An 8 mm PVC drain pipe passes through an 8.1 mm hole in a centrifuge bowl whose aluminium floor is only 1.5 mm thick, and this part has to hold the pipe there and keep condensate out of the insulation. It sits against the floor's underside, round the pipe; the floor is flat to a radius of 12 mm from the pipe's axis on the side where the bowl's corner begins. Below lies a foam layer 20.5 mm thick, which can be recessed but insulates less where it is thinner. The bowl cycles between room temperature and -11 °C, and 4,000 of these are needed a year.

On its own, the edge of the hole offers the pipe only π x 8 x 1.5 = 38 mm² to bond to, and it joins plastic to aluminium. A collar splits this into two better joints.

Its bore is 8.2 mm, 0.1 mm clear of the pipe all round for solvent cement. PVC on PVC makes that a welded joint, and a length of 6 mm gives it π x 8 x 6 = 151 mm². Its upper face adds about 260 mm² under the floor, bedded in elastic sealant, which follows the different shrinkage of aluminium and PVC in the cold.

The outside is 20 mm, so the face stays on the flat floor, 2 mm short of the bowl's corner. At 6 mm long it leaves about 14 mm of foam underneath.

The part is a plain ring, so it is sawn from thick-walled tube and needs no mould.

The model, in OpenSCAD:

```openscad
// Drain flange.

$fn = 96;

drain_flange = [20, 8.2, 6];
eps = 0.01;

module make_ring(outer, bore, length) {
    difference() {
        cylinder(d = outer, h = length);
        if (bore > 0)
            translate([0, 0, -eps])
                cylinder(d = bore, h = length + 2 * eps);
    }
}

make_ring(drain_flange[0], drain_flange[1], drain_flange[2]);
```
